- Innermost of three shafts in a robot's forearm; drives the tool's rotation from a motor at the rear
- Datum: rear edge of the coupling's hub; positions forward from there, in mm
- Coupling hub, 15 mm bore, keyed: 0 to 26; it floats on the motor's spline
- Bronze bushes, 15 mm bore, in the tube round the shaft: 189 to 209 and 903 to 923
- Mitre gear hub, 15 mm bore, keyed: 974.4 to 995.4; its teeth mesh at 991, at a mean radius of 25.5 mm
- Ball bearing 15 x 32 x 9: 1,057 to 1,066; it must hold the shaft both ways
- The tube's bore is 16.7 mm between the bushes
- 3,000 rpm; 15 N m rated, 27 N m at peak; the gearing behind it is 146:1
- Runs in oil at the front; everything is pushed on from the ends
- 800 a year

All hubs, bushes and the bearing share one bore, so a plain 15 mm bar, bought ground to h6, does the job without steps. It is cut to 1,068.5 mm and chamfered.

Speed decides the diameter. Between the bushes' middles, 714 mm apart, a 15 mm bar whirls at about 3,550 rpm; a 12 mm bar would do so at 2,840, below running speed. At peak torque it twists 3.8° between the keys, which is 0.03° at the tool after 146:1.

With no shoulders, circlips hold everything. One groove lies ahead of the coupling, one on each side of the mitre gear and one on each side of the bearing. All are 14.3 mm across. The bearing's pair takes thrust both ways, and the coupling's floating end lets the length change with heat. Two keyways, 5 mm wide and 18 mm long, carry the torque. Twist puts 27,000 / 574 = 47 MPa on the groove bottoms, but bending puts more. At peak torque the mitre gear's teeth push the bar sideways with about 1,100 N, between the front bush and the bearing. At the groove ahead of the gear that makes 38 N m, and 38,000 / 287 = 132 MPa, reversed at every turn. The sharp groove raises this about 2.5 times, to 330 MPa. Quenched and tempered 42CrMo4 endures some 450 MPa, so the bar holds, by a factor of 1.4 at peak and 2.5 at rated torque.

The model, in build123d:

```python
"""A6 drive shaft. z = 0 is its rear end, 1 mm ahead of the brief's datum, and z runs forward."""

import math
from typing import NamedTuple
from build123d import *

WAYS = {"+X": ((0, 1, 0), (1, 0, 0)), "-X": ((0, -1, 0), (-1, 0, 0)), "+Y": ((1, 0, 0), (0, 1, 0)),
        "-Y": ((1, 0, 0), (0, -1, 0)), "+Z": ((1, 0, 0), (0, 0, 1)), "-Z": ((1, 0, 0), (0, 0, -1))}
LEAD_IN = 0.5


def facing(way, x=0, y=0, z=0):
    """The place at x, y, z whose own Z points that way."""
    return Plane((x, y, z), *WAYS[way]).location


class Turned(NamedTuple):
    """A turned piece from z = 0: steps (diameter, up to z) outside and inside, grooves (diameter, z, width), middles of keyways."""
    outer: list
    inner: list = ()
    grooves: list = ()
    keyways: list = ()
    key_length: int = 18

    @property
    def length(self):
        return self.outer[-1][1]


SHAFT_CLIPS = {15: (14.3, 1, 3.6), 25: (23.9, 1.2, 4.2), 45: (42.5, 1.75, 6), 70: (67, 2.5, 8.1)}  # DIN 471: groove, thickness, lug
KEYS = {15: (5, 5, 3), 25: (6, 4, 2.5), 45: (6, 4, 2.5)}  # DIN 6885, the low form on tubes: width, height, depth in the shaft


def clip_groove(d, z, way=1):
    """The groove of a shaft circlip that lies against z, on that side of it."""
    groove, thick, _ = SHAFT_CLIPS[d]
    return groove, z if way > 0 else z - thick - 0.1, thick + 0.1


A6_SHAFT = Turned([(15, 1068.5)], (), [clip_groove(15, z, way) for z, way in ((25, 1), (973.4, -1), (994.4, 1), (1056, -1), (1065, 1))], [13, 984])


def outline(points, at=Location()):
    """A closed outline through (x, y), or (x, y, corner radius)."""
    with BuildSketch() as sketch:
        turning = sum(a[0] * b[1] - a[1] * b[0] for a, b in zip(points, [*points[1:], points[0]]))
        Polygon(*[p[:2] for p in (points if turning > 0 else points[::-1])], align=None)
        for x, y, radius in (p for p in points if len(p) == 3):
            fillet(sketch.vertices().sort_by_distance((x, y, 0))[0], radius)
    return at * sketch.face()


def spin(points, at=Location(), mode=Mode.ADD):
    """Revolves a section of (radius, z) about the Z of that place."""
    revolve(outline(points, at * Plane.XZ.location), Axis(at.position, Plane(at).z_dir), mode=mode)


def hoop(inner, outer, low, high, at=Location(), mode=Mode.ADD):
    spin([(inner / 2, low), (outer / 2, low), (outer / 2, high), (inner / 2, high)], at, mode)


def cutter(section):
    return Solid.revolve(Face(Wire.make_polygon([(r, 0, z) for r, z in section])), 360, Axis.Z)


def drill(patterns):
    cutters = []
    for holes in patterns:
        d, depth = holes.drilled
        point = 0 if holes.kind.endswith("through") else d / 2 / math.tan(math.radians(holes.point / 2))
        mouth = [(0, holes.sink[1]), (holes.sink[0] / 2, holes.sink[1]), (holes.sink[0] / 2, 0)] if holes.sink else [(0, 0)]
        pilot = [(d / 2, -holes.depth), (d / 2, -depth)] if depth > holes.depth else []
        hole = cutter([*mouth, (holes.d / 2, 0), (holes.d / 2, -holes.depth), *pilot, (0, -depth - point)])
        cutters += [hole.moved(holes.at * Pos(x, y)) for x, y in holes.spots]
    if cutters:
        add(cutters, mode=Mode.SUBTRACT)


def steps_line(steps, inside=False):
    """(radius, z) along a row of steps, with a lead-in on every edge that stands out."""
    line, start, way = [], 0, 1 if inside else -1
    for k, (d, end) in enumerate(steps):
        proud = [d > 0 and (not 0 <= n < len(steps) or way * (steps[n][0] - d) > 2 * LEAD_IN) for n in (k - 1, k + 1)]
        line += [(d / 2 + way * LEAD_IN, start), (d / 2, start + LEAD_IN)] if proud[0] else [(d / 2, start)]
        line += [(d / 2, end - LEAD_IN), (d / 2 + way * LEAD_IN, end)] if proud[1] else [(d / 2, end)]
        start = end
    return line


def diameter_at(shape, z):
    return next(d for d, end in shape.outer if z < end)


def turn(shape):
    """The turned body with its grooves and keyways."""
    spin(steps_line(shape.outer) + steps_line(shape.inner or [(0, shape.length)], True)[::-1])
    for d, z, width in shape.grooves:
        hoop(d, diameter_at(shape, z) + 2, z, z + width, mode=Mode.SUBTRACT)
    for number in range(len(shape.keyways)):
        width, height, _ = KEYS[round(diameter_at(shape, shape.keyways[number]))]
        with BuildSketch(Plane(key_place(shape, number))) as slot:
            SlotOverall(shape.key_length, width, rotation=90)
        extrude(slot.sketch, height, mode=Mode.SUBTRACT)


def key_place(shape, number):
    d = round(diameter_at(shape, shape.keyways[number]))
    return facing("+X", d / 2 - KEYS[d][2], 0, shape.keyways[number])


shape = A6_SHAFT
holes = ()

with BuildPart() as part:
    turn(shape)
    drill(holes)

result = part.part
```
